- Closes the left end of a lab gantry's beam, stops its carriage and carries the operator's terminal. 200 a year.
- Datum: beam's end face (x outward), y from its front, z from its underside.
- Beam with cover: 92 x 90, upper corners R3; M4 threads at (y, z) 7,10; 85,10; 7,83; 85,83.
- A belt anchor stands out 13 mm: y 7–11.8 at z 68–78, y 11.8–19 at z 62–84. A screw's tip reaches y 11.3 at x 7, z 80.2. Two rails stand out 3 mm, at z 25–36.
- The carriage, z 41–49, comes to x 2 and passes out at the back. A bonded rubber buffer, 8 x 3, meets it at y 58, z 45, with 0.5 mm to spare; push 54 N.
- The terminal's holder lies underneath from x 2 outward, on two M4 screws at x 8, y 18 and 28. Load with a leaning hand: 25 N at x 100.

The belt anchor sets the depth: 13 mm, 0.5 clearance and a 3 mm end wall make 16.5. At 200 a year I mill the cap from 6061 and powder-coat it.

It is a tray with 2 mm walls at front, back and top. The corners stay solid round the four M4 screws, whose heads sink into 5.5 mm counterbores. One corner is relieved for the tip of the anchor's screw. An 11 mm boss, 8 high, brings the buffer's face to x 2.5. The back wall is notched 12 high and 4 deep, which leaves the carriage 2 mm above and below.

The bottom is 10 mm thick, for the terminal's threads. The holder tips about its inner edge, 6 mm from the screws: 25 x 98 / 6 = 410 N, shared by two M4 threads 10 deep.

The part in FreeCAD (millimetres):

```python
"""Left end cap. Origin on the beam's end face; outward is -x here, so the brief's x 8 is x = -8."""

import math
import FreeCAD as App
import Part
from FreeCAD import Vector

CLEARANCE = {2: 2.4, 2.5: 2.9, 3: 3.4, 4: 4.5, 5: 5.5}
COUNTERBORE = {2: 4.4, 3: 6.2, 4: 7.6, 5: 9.5}
X_STROKE = 1090
BEAM_LENGTH = 1205
BEAM_DEPTH = 92
BEAM_HEIGHT = 90
END_CAP = 16.5
END_WALL = 3
BEAM_END = BEAM_LENGTH / 2 - END_CAP
SHELF = 25
LOW_PORTS, TOP_PORTS = [(7, 10), (85, 10)], [(7, 83), (85, 83)]
CARRIAGE_SLOT = (39, 51)
BUFFER = (8, 3)
GUIDES = {7: (4.8, 8, 17, 22.5, 12, 8, 2, 2.3, 45, 2.5), 12: (8, 13, 27, 35, 20, 15, 3, 4.5, 100, 3.5), 15: (10, 16, 32, 42, 25, 20, 3, 4.5, 120, 4)}
NEEDLE = (44, -58)
CARRIAGE_X = (NEEDLE[0] - 43, NEEDLE[0] + 43)
CARRIAGE_Z = (SHELF + GUIDES[15][1], 49)
BUFFER_AT = (58, sum(CARRIAGE_Z) / 2)
HOLDER_SCREWS = [(-594, 18), (-594, 28)]
RIGHT = Vector(1, 0, 0)
UP = Vector(0, 0, 1)


def outline(*corners):
    """A closed outline through square (y, z) corners; the third number rounds that corner."""
    points = [Vector(0, y, z) for y, z, r in corners]
    arcs = []
    for i, (y, z, r) in enumerate(corners):
        corner = points[i]
        before = (points[i - 1] - corner).normalize()
        after = (points[(i + 1) % len(points)] - corner).normalize()
        middle = corner + (before + after) * (r * (1 - math.sqrt(0.5)))
        arcs.append((corner + before * r, middle, corner + after * r))
    edges = []
    for i, arc in enumerate(arcs):
        edges.append(Part.Arc(*arc).toShape())
        edges.append(Part.LineSegment(arc[2], arcs[(i + 1) % len(arcs)][0]).toShape())
    return Part.Face(Part.Wire(edges))


def rect(across, along, r):
    return outline((across[0], along[0], r), (across[1], along[0], r), (across[1], along[1], r), (across[0], along[1], r))


def pad(face, span):
    return face.translated(RIGHT * span[0]).extrude(RIGHT * (span[1] - span[0]))


def clear(m, span, points, seat):
    """A screw's clearance hole from the head's side, counterbored down to the seat."""
    holes = []
    for y, z in points:
        mouth = Vector(span[0], y, z)
        holes.append(Part.makeCylinder(CLEARANCE[m] / 2, span[1] - span[0], mouth, RIGHT))
        holes.append(Part.makeCylinder(COUNTERBORE[m] / 2, seat - span[0], mouth, RIGHT))
    return holes


CAP_BUFFER_SEAT = X_STROKE / 2 + CARRIAGE_X[1] - NEEDLE[0] + BUFFER[1] + 0.5


def beam_skin():
    return rect((0, BEAM_DEPTH), (0, BEAM_HEIGHT), 3)


side = -1

outer, floor = side * END_CAP, side * (END_CAP - END_WALL)
room = outline((2, 16, 2.5), (12, 16, 3), (12, 10, 2.5), (80, 10, 2.5), (80, 16, 3), (90, 16, 2.5), (90, 78.3, 2.5), (80, 78.3, 3),
               (80, 88, 2.5), (11.6, 88, 2.5), (11.6, 78.3, 3), (2, 78.3, 2.5))

cap = pad(beam_skin(), (0, outer))
cap = cap.cut(pad(room, (0, floor)))
cap = cap.cut(pad(rect((10.6, 20), (70, 88), 2.5), (0, side * 9.5)))  # clears the tip of the belt anchor's screw

buffer_seat = side * (CAP_BUFFER_SEAT - BEAM_END)
cap = cap.fuse(Part.makeCylinder(11 / 2, buffer_seat - floor, Vector(floor, *BUFFER_AT), RIGHT)).removeSplitter()

cap = cap.cut(Part.makeBox(4, 10, CARRIAGE_SLOT[1] - CARRIAGE_SLOT[0], Vector(side * 4, 85, CARRIAGE_SLOT[0])))
for hole in clear(4, (outer, 0), LOW_PORTS + TOP_PORTS, seat=side * 11):
    cap = cap.cut(hole)
for x, y in HOLDER_SCREWS:
    cap = cap.cut(Part.makeCylinder(4 / 2, 10, Vector(x + BEAM_END, y, 0), UP))

result = cap.removeSplitter()
Part.show(result)
```
